Please design the rear cover of a toy car's gear motor. Datum: the motor's axis and the rear face of its mounting plate.

The plate is 23.6 mm wide and 28 high with round shoulders; a rim 1.5 high stands 1.4 inside its outline. On it sits a 130-size motor, 20.1 across, 25 long, with tabs 3 mm longer at 6.6 to each side. It must not rattle. The gear housing in front has a groove above and below, 7.4 wide and 1.15 deep, which runs on across the plate's edge, each with a catch 3 wide and 0.9 high whose steep face lies 7.7 ahead of the datum.

Pivot pins for 4.9 holes enter from both sides, 33 behind the datum. They lie 8 above the axis at both ends of the car, but the motor sits upside down at one of them. They end 4 from the mid-plane. Rails beside the cover leave 24.2 of width and carry the wheel load. A 2.2 cable leaves on the axis through a soft bush with a 4.2 neck, 1.2 long. 120,000 a year, closed without tools.

Since the rails take the wheel load, the cover only has to enclose, locate and clamp, and ABS does that. I make it a cup with 1.3 mm walls that fits over the plate's rim with 0.08 mm of play.

Two straps, 7 mm wide and 1.1 thick, run forward in the housing's grooves. Each has a window that springs over a catch, so one push closes the module. Inside, two ribs 2.7 mm tall press on the motor's end cap through two strips of soft self-adhesive rubber, 9 x 3 mm, 1 mm thick, 40 Shore A; ribs and strips stand clear of the tabs. Ribs of 3.4 mm would only touch the bare cap, and the windows leave 0.1 mm before the catches hold, so the motor would rattle by that much. Taller ribs alone are no cure: their ends lie only 1 mm to the side of the lugs behind the tail wall, which is too stiff there to spring. The ribs leave 0.7 mm for the strips, which are squeezed by 0.3 as the module closes and still by 0.2 when the catches hold. That keeps the motor against the plate with some 10 N, about sixty times its weight.

Behind the tail wall stand four lugs with pin holes, 8 mm above and below the axis on each side. One moulding therefore serves both ends of the car. A web joins the two lugs of each side. The tail wall is 1.2 mm, to suit the bush, with a 4.2 hole. The cup narrows in height toward the tail, and both side faces have a shallow label field. Side cores form the pin holes.

The part in FreeCAD (millimetres):

```python
"""Motor case. The cup over the motor: it narrows to its tail, where a web joins the two lugs of each labelled face. z is the motor's axis, toward the tail; the plate's rear face lies at z = 19."""

import math
import FreeCAD as App
import Part
from FreeCAD import Vector

PITCH = 8
BEAM_T = 7.8  # along the holes
HOLE_D = 4.9
RECESS_D, RECESS_H = 6.2, 0.8  # takes a pin's collar or lip
LAND = BEAM_T / 2 - RECESS_H  # half of a hole's bearing length
DRAFT = 0.6
SLOPE = math.tan(math.radians(DRAFT))
X = Vector(1, 0, 0)
Y = Vector(0, 1, 0)
Z = Vector(0, 0, 1)


def turned(points):
    """A solid of revolution about z, from (radius, height) corners."""
    corners = [Vector(r, 0, h) for r, h in points]
    return Part.Face(Part.makePolygon(corners + corners[:1])).revolve(Vector(), Z, 360)


def drafted_block(x, y, z, width, depth, height, slope=SLOPE):
    """A block from a rectangle centred on (x, y, z); it narrows along its height, which may be negative."""
    wires = []
    for level, inset in ((z, 0), (z + height, abs(height) * slope)):
        a, b = width / 2 - inset, depth / 2 - inset
        corners = [Vector(x + i * a, y + j * b, level) for i, j in ((-1, -1), (1, -1), (1, 1), (-1, 1))]
        wires.append(Part.makePolygon(corners + corners[:1]))
    return Part.makeLoft(wires, True, True)


def pin_hole():
    """The system's hole, along z, with a recess at each end."""
    r, big, end = HOLE_D / 2, RECESS_D / 2, PITCH / 2
    half = [(r + SLOPE * LAND, LAND), (big - 0.05, LAND), (big, end), (0, end)]
    return turned([*[(a, -h) for a, h in half[::-1]], (r, 0), *half])


WALL = 1.4


def lug(count, top, depth=2 * LAND + RECESS_H):
    """A lug for a row of pin holes that open toward +x; a pin's lip catches behind it."""
    bottom = -BEAM_T / 2
    block = drafted_block(depth / 2 - LAND + 0.05, 0, bottom, depth - 0.2, count * PITCH - 0.5, top - bottom, -SLOPE)
    edges = [e for e in block.Edges if abs(e.CenterOfMass.z - bottom) < 0.01 and abs(e.CenterOfMass.y) > 1]
    return block.makeFillet(3.5, edges)


MODULE_W, MODULE_H, MODULE_L = 23.6, 28, 56
MODULE_FLAT, MODULE_SIDE = 7, 7.6  # half of the labelled face and half of the side; round shoulders lie between them
TAPER_Z, TAIL_H, TAIL_SHOULDER, TAIL_WEB_L = 35, 23.8, 1.5, 6  # the case narrows from here to its tail
MOTOR_Z = 19
TAIL_Z = 48.6
CASE_WALL = 1.3
STRAP_W, STRAP_T, STRAP_END = 7, 1.1, 9.5  # two straps of the case hold the module shut
LATCH_Z = 11.3
LATCH_W = 3
LATCH_L = 2.2
RELIEF_D = 4.2
TAIL_WALL = 1.2
MOTOR_L = 25
PAD_T, PAD_SQUEEZE = 1, 0.3  # soft rubber strips on the motor's end cap; the catches give back 0.1 of the squeeze
LABEL_L, LABEL_W, LABEL_CORNER, LABEL_DEPTH = 24, 8, 2, 0.3
LINE_PITCH, LINE_W = 11.4, 0.7  # a line on each side of the label
TAIL_HOLES = [Vector(x, y, MODULE_L - PITCH / 2) for x in (-PITCH, PITCH) for y in (-PITCH, PITCH)]


def module_section(z, width=MODULE_W, height=MODULE_H, flat=MODULE_FLAT, side=MODULE_SIDE):
    """Across a motor module: two labelled faces and two flat sides, with round shoulders between them."""
    bulge = math.hypot(width / 2 - side, height / 2 - flat) / 9
    edges = []
    for way in (1, -1):
        ends = [Vector(way * x, way * y, z) for x, y in ((width / 2, -flat), (width / 2, flat), (side, height / 2), (-side, height / 2), (-width / 2, flat))]
        for i in (0, 2):
            a, b, c = ends[i:i + 3]
            edges.append(Part.LineSegment(a, b).toShape())
            chord = c - b
            outward = Vector(chord.y, -chord.x, 0) * (bulge / chord.Length)
            edges.append(Part.Arc(b, (b + c) * 0.5 + outward, c).toShape())
    return Part.Wire(edges)


def case_section(z, inset, height=MODULE_H):
    """The section that lies so far inside the motor case's outside."""
    return module_section(z, MODULE_W - 2 * inset, height - 2 * inset, MODULE_FLAT - inset / 3, MODULE_SIDE - inset / 3)


def case_room():
    """The room inside the motor's case."""
    end = TAIL_Z - TAIL_WALL
    rows = ((MOTOR_Z, MODULE_H), (TAPER_Z, MODULE_H), (end, TAIL_H + 1))
    room = Part.makeLoft([case_section(z, CASE_WALL + SLOPE * (z - MOTOR_Z), height) for z, height in rows], True, True)
    return room.makeFillet(CASE_WALL / 2, [e for e in room.Edges if abs(e.CenterOfMass.z - end) < 0.01])


def module_lugs(holes, root):
    """The four lugs at the tail of a motor module, standing on z = root, with their holes across the car."""
    lugs = []
    for at in holes:
        place = App.Placement(at, App.Rotation(X if at.x > 0 else Y, 180))
        lugs.append(lug(1, abs(root - at.z) + 0.4, 2 * LAND + 0.7).transformed(place.toMatrix()))
    return lugs


inside, waist = TAIL_Z - TAIL_WALL, MODULE_H - 2 * SLOPE * (TAPER_Z - MOTOR_Z)
tail = module_section(TAIL_Z, MODULE_W, TAIL_H, TAIL_H / 2 - TAIL_SHOULDER, MODULE_W / 2 - TAIL_SHOULDER)
part = Part.makeLoft([module_section(MOTOR_Z), module_section(TAPER_Z, height=waist), tail], True, True)
part = part.cut(case_room())

added = []
for side in (1, -1):
    # two ribs press the strips on the motor's end cap
    added.append(drafted_block(0, side * 11 / 2, inside, 8, 1.2, MOTOR_Z + MOTOR_L + PAD_T - PAD_SQUEEZE - inside))
    # the web between two lugs
    added.append(drafted_block(side * (MODULE_W - WALL - 0.1) / 2, 0, TAIL_Z, WALL, 2 * PITCH - HOLE_D, TAIL_WEB_L))
    # the strap
    added.append(drafted_block(0, side * (MODULE_H - STRAP_T) / 2, MOTOR_Z, STRAP_W, STRAP_T, STRAP_END - MOTOR_Z))
added += module_lugs(TAIL_HOLES, TAIL_Z)
part = part.multiFuse(added).removeSplitter()

cuts = [pin_hole().transformed(App.Placement(at, App.Rotation(Y, 90)).toMatrix()) for at in TAIL_HOLES]
# the cable passes here
cuts.append(Part.makeCylinder(RELIEF_D / 2, 2 * TAIL_WALL + 0.2, Vector(0, 0, inside - TAIL_WALL - 0.1)))
cuts.append(Part.makeBox(LATCH_W + 0.4, 2 * MODULE_H, LATCH_L + 0.3, Vector(-(LATCH_W + 0.4) / 2, -MODULE_H, LATCH_Z - 0.1)))

middle = (MOTOR_Z + TAIL_Z) / 2
for side in (1, -1):
    x = side * (MODULE_W / 2 - LABEL_DEPTH)
    a, b, c = LABEL_L / 2, LABEL_W / 2, LABEL_CORNER
    outline = [(a, b - c), (a - c, b), (c - a, b), (-a, b - c), (-a, c - b), (c - a, -b), (a - c, -b), (a, c - b)]
    corners = [Vector(x, v, middle + u) for u, v in outline]
    cuts.append(Part.Face(Part.makePolygon(corners + corners[:1])).extrude(X * side))
    for y in (-LINE_PITCH / 2, LINE_PITCH / 2):
        cuts.append(Part.makeBox(1, LINE_W, LABEL_L + 2, Vector(min(x, x + side), y - LINE_W / 2, middle - LABEL_L / 2 - 1)))

result = part.cut(cuts)
Part.show(result)
```
